We need 40 legs a year for rovers whose wheels have five legs each. A leg joins a hub disc to a springy foot. Distances run from the axle, along the leg.

- The disc has a seat 12.1 mm wide, open from 19 mm outward, with holes for M4 screws at 27 and 38 mm. The screws have 7 mm heads and go in from the outer side.
- The foot is a strip whose two ends lie flat against the leg's flanks, 12 mm apart, from 78 to 105 mm. M4 bolts cross both ends at 85 and 96 mm.
- The foot touches the ground at 206 mm. There it may meet 73 N in the wheel's plane, from 15 N m of torque, or 62 N sideways in a skid.
- Landing pushes 1,000 N toward the axle, 16 mm outside the leg's middle at 38 mm.
- Sand, sun and splashes.

Loads come from both directions, so a square tube suits: it is equally stiff each way and has flat faces for disc and foot. A 12 × 12 × 1 mm tube in aluminium 6082-T6 needs only sawing to 86 mm and drilling in one jig. So small a tube is rarer in 6082 than in 6063, so its stock is secured first: about 3.5 m a year.

The screws at the disc must clamp the inner wall alone, or they would crush the tube. Their heads therefore pass through 7.2 mm holes in the outer wall, and 4.3 mm holes in the inner wall take the shanks.

Those access holes make the weakest section, at 38 mm. In a skid it sees 62 N × 168 mm = 10,400 N mm on 83 mm³, or 125 MPa, below the alloy's yield of at least 250. Torque gives 86 MPa. The landing decides the alloy. The larger hole moves this section's centroid 0.5 mm inward, so the push acts 16.5 mm from it and gives 16,500 N mm / 83 mm³ + 31 = 230 MPa, still below yield. In the commoner 6063-T6, which may yield at 170 MPa, the leg would miss this load by 60 MPa and could bend.

At the other end, two 4.3 mm holes cross the flanks for the foot's bolts. These do clamp both walls, so a separate aluminium plug of 21 × 9.6 × 9.9 mm, with the same two holes, first goes into the tube from its tip and sits from 80 to 101 mm, 9.9 mm thick between the flanks. The plug is a piece of its own, asked of its designer at this size, so the model below is the tube alone.

The part in CadQuery (millimetres):

```python
"""Spoke, of square tube in aluminium 6082-T6: a landing could bend 6063-T6."""

import cadquery as cq

TUBE, TUBE_WALL, SPOKE_ROOT, SPOKE_TIP = 12, 1, 19, 105
ROOT_HOLES, LOOP_HOLES, BOLT_HOLE, ACCESS_HOLE = (27, 38), (85, 96), 4.3, 7.2

root_points = [(r, 0) for r in ROOT_HOLES]
loop_points = [(r, 0) for r in LOOP_HOLES]

spoke = (
    cq.Workplane("YZ")
    .workplane(offset=SPOKE_ROOT)
    .rect(TUBE, TUBE)
    .rect(TUBE - 2 * TUBE_WALL, TUBE - 2 * TUBE_WALL)
    .extrude(SPOKE_TIP - SPOKE_ROOT)
)

# the screw's head goes in through the outer wall
spoke = spoke.cut(cq.Workplane("XY").pushPoints(root_points).circle(ACCESS_HOLE / 2).extrude(TUBE))
spoke = spoke.cut(cq.Workplane("XY").pushPoints(root_points).circle(BOLT_HOLE / 2).extrude(TUBE, both=True))
spoke = spoke.cut(cq.Workplane("XZ").pushPoints(loop_points).circle(BOLT_HOLE / 2).extrude(TUBE, both=True))

result = spoke
```
